A bicycle cassette is clamped by an aluminium lockring, and this washer keeps the ring's turning flange off the hardened steel sprocket beneath. The sprocket's bore is 34.9 mm across its grooves, with nine keys reaching in to 32.6 mm; outside 37.2 mm diameter it carries ratchet teeth 0.25 mm high, which must still reach at least 0.08 mm into the flange. The lockring has a 30.5 mm thread and, between thread and flange, a groove 29.1 mm in diameter and 1.6 mm long; the washer has to stay on the ring when it is off the wheel. It is clamped with up to 11 kN while the flange turns on it, in wet and salt, and 30,000 are needed a year.

The ratchet teeth settle the thickness: 0.25 mm less the 0.08 mm they need leaves 0.17 mm, so I take 0.15 mm strip. The outside is 36 mm, which covers the 34.9 mm grooves and stays 0.6 mm inside the ratchet.

To stay on the lockring, the washer must pass a 30.5 mm thread and then sit behind it. Its bore is 29.5 mm, 0.5 mm a side under the crests and loose on the 29.1 mm groove. A 0.6 mm slit lets it spring open. Opening it by about 3 mm bends the 3.25 mm wide band to roughly 800 MPa, which calls for hard stainless spring steel 301; that also stands the salt. It is stamped from shim strip, and the corners at the slit are rounded 0.4 mm so that they do not dig into the aluminium.

The model, in OpenSCAD:

```openscad
// Lockring washer.

$fn = 96;

WASHER_D = 36;
WASHER_BORE = 29.5;
WASHER_T = 0.15;
WASHER_SLIT = 0.6;
WASHER_R = 0.4;

module washer() {
    difference() {
        circle(d = WASHER_D, $fn = 360);
        circle(d = WASHER_BORE, $fn = 360);
        slit();
    }
}

module slit() {
    translate([0, -WASHER_SLIT / 2])
        square([WASHER_D, WASHER_SLIT]);
}

linear_extrude(height = WASHER_T)
    offset(r = WASHER_R)
        offset(delta = -WASHER_R)
            washer();
```
